A loose lid, 8 N in weight, must sink by itself onto a wet gel stack while three of these sockets slide down over fixed pins. So each may drag 1 N at most, yet carry 1.5 A. We use 900 a year.

The pin is 4 mm in diameter with a pointed tip 3.3 mm long. The socket sits in an insulating cup, 5.8 mm in bore, 16.3 mm deep and 8.7 mm outside. Zero is the cup's rim. At the lowest lid position the pin's tip is level with the rim; stacks lift the socket by up to 5.5 mm.

Above the rim, a ledge with a 7 mm opening holds the socket down, 3 mm up. One socket in three has no such ledge but a closed roof 6.5 mm up. That one takes a 0.5 mm steel tab with a 4.2 mm eye under a 0.5 mm wave washer and a thin M4 nut; the others take a soldered 1 mm² lead.

Low drag with sure contact means soft springs, so the fingers are long. Phosphor bronze is turned to a 5 mm tube, 16 mm long, and two crossed slits, 15 mm deep, make four fingers. They are thinned by a 4.2 mm bore and grip only with a 3.7 mm land at the mouth. The pin spreads each by 0.15 mm, for about 0.5 N and 0.1% strain. Drag is 4 x 0.5 x 0.3 = 0.6 N. At so light a force the surface must stay clean, hence gold over nickel.

A 60° lead-in opens the mouth. The bore ends 1 mm above the rim, clear of the pin's tip.

The head, 8.7 mm across and 2.5 mm thick, rests on the cup and has 7 mm flats for a spanner. Its M4 stud takes the tab's nut. A blind 1.6 mm cup in the stud takes the lead, with 1.5 mm of metal between it and the pin's bore.

The part in CadQuery (millimetres):

```python
"""Contact. Spring fingers under a closed head, whose stud takes the steel tab, or a lead in its solder cup."""

import cadquery as cq

M4 = 4
EDGE = 0.5
LEAD_IN = 60
CUP_D = 8.7
CONTACT_D, CONTACT_BORE, CONTACT_L, CONTACT_DEPTH = 5, 4.2, 16, 17
CONTACT_HEAD_H, CONTACT_AF, CONTACT_H, RELIEF_D, RELIEF_W = 2.5, 7, 6, 3.1, 1.1
SOLDER_D, SOLDER_L = 1.6, 3.5
LAND_D, LAND_H, LAND_MOUTH_D, SLIT_W, SLIT_L = 3.7, 2, 4.5, 1, 15

head = (
    cq.Workplane("XY")
    .circle(CUP_D / 2)
    .extrude(CONTACT_HEAD_H)
    .intersect(cq.Workplane("XY").rect(CONTACT_AF, 2 * CUP_D).extrude(CONTACT_HEAD_H))
)
barrel = cq.Workplane("XY").circle(CONTACT_D / 2).extrude(-CONTACT_L)
relief = cq.Workplane("XY").circle(RELIEF_D / 2).extrude(CONTACT_HEAD_H + RELIEF_W)
stud = (
    cq.Workplane("XY", origin=(0, 0, CONTACT_HEAD_H + RELIEF_W))
    .circle(M4 / 2)
    .extrude(CONTACT_H - CONTACT_HEAD_H - RELIEF_W)
    .faces(">Z")
    .edges()
    .chamfer(EDGE)
)
bore = (
    cq.Workplane("XY", origin=(0, 0, LAND_H - CONTACT_L))
    .circle(CONTACT_BORE / 2)
    .extrude(SLIT_L - LAND_H)
)
tip = cq.Workplane("XY", origin=(0, 0, -CONTACT_L))

contact = (
    head.union(barrel)
    .union(relief)
    .union(stud)
    .faces(">Z")
    .workplane()
    .hole(SOLDER_D, SOLDER_L)
    .cut(bore)
    .faces("<Z")
    .workplane()
    .cskHole(LAND_D, LAND_MOUTH_D, LEAD_IN, CONTACT_DEPTH)
    .cut(tip.rect(SLIT_W, CUP_D).extrude(SLIT_L))
    .cut(tip.rect(CUP_D, SLIT_W).extrude(SLIT_L))
)

result = contact
```
